- Joins two crossed hinges at the foot of a boom strut: it swings about an upright bolt, and carries the level pin on which the strut tilts.
- Datum: the bolt's axis, midway between two bracket ears that stand 68 mm apart. The bolt's plain shank is 8 mm.
- Toward the mast, screw heads begin 13.7 mm from the axis.
- The strut ends in a fork of 25 mm square bar with a 10.5 mm slot and an 8 mm pin. About the pin, the fork's nose sweeps a radius of 18 mm; its slot ends 30 mm away, in a full round. It must tilt from 85 degrees above level to 70 below.
- Thrust: 3 kN, at 30 to 40 degrees below level, toward the mast. Both ears should share its level part.
- Salt spray, no greasing. Yearly number: 1,500.

A barrel with a fin is one constant section, so it is extruded in aluminium, sawn, milled, drilled and anodised.

The barrel is 22 mm across, which clears the screw heads by 2.7 mm, and 66 mm long, for 2 mm of end play. The fin is 10 mm thick in the 10.5 mm slot, with 2 mm fillets at its root.

The pin's hole is 30 mm from the axis, so the fork's nose passes the barrel with 1 mm to spare. It is 17 mm above the barrel's middle: thrust at 30 to 40 degrees then crosses the bolt's axis 0 to 8 mm below the middle, and the ears share the push.

The fin's lower corner is cut off at a slope. Left square, it would strike the end of the fork's slot when the strut hangs down. Sloped as drawn, it still misses the need for a free tilt to 70 degrees below level. At the fin's faces the slot's round end is only 26.4 mm from the pin, so the two touch just short of 70 degrees; with the fork lying against one side it is 24.8 mm, and they touch at 66. The slope must start 16 mm below the fin's top instead of 24, and fall at 55 degrees instead of 50 (FIN_TIP and FIN_SLOPE). At 70 degrees it then clears the slot's end by 0.8 mm at worst, and leaves 8 mm of metal between itself and the hole; as drawn it leaves 12 mm. Both bores are 8.2 mm, for free turning on 8 mm.

CAD program (CadQuery, mm):

```python
"""Swivel triangle. Origin: on the bolt's axis at the barrel's middle, 1 mm below the ears' midpoint when the barrel stands on the lower ear."""

import cadquery as cq

PIVOT_HOLE = 8.2
BARREL_D, BARREL_L, FIN_REACH, FIN_TIP, FIN_SLOPE, CLEVIS_OUT, CLEVIS_DOWN = 22, 66, 45, 24, 50, 30, 16
FIN_T = 10
FIN_ROOT_R = 2

barrel = cq.Workplane("XY").circle(BARREL_D / 2).extrude(BARREL_L / 2, both=True)
fin = cq.Workplane("XY", origin=(-FIN_REACH / 2, 0, 0)).box(FIN_REACH, FIN_T, BARREL_L)

triangle = (
    barrel.union(fin)
    .edges("|Z")
    .filter(lambda e: -BARREL_D / 2 < e.Center().x < 0)
    .fillet(FIN_ROOT_R)
)

below_slope = (
    cq.Workplane("XY", origin=(-FIN_REACH, 0, BARREL_L / 2 - FIN_TIP))
    .transformed(rotate=(0, FIN_SLOPE, 0))
    .rect(4 * BARREL_L, 4 * BARREL_L)
    .extrude(-2 * BARREL_L)
)
pivot = cq.Workplane("XY").circle(PIVOT_HOLE / 2).extrude(BARREL_L, both=True)
clevis = (
    cq.Workplane("XZ", origin=(-CLEVIS_OUT, 0, BARREL_L / 2 - CLEVIS_DOWN))
    .circle(PIVOT_HOLE / 2)
    .extrude(FIN_T, both=True)
)

result = triangle.cut(below_slope).cut(pivot).cut(clevis)
```
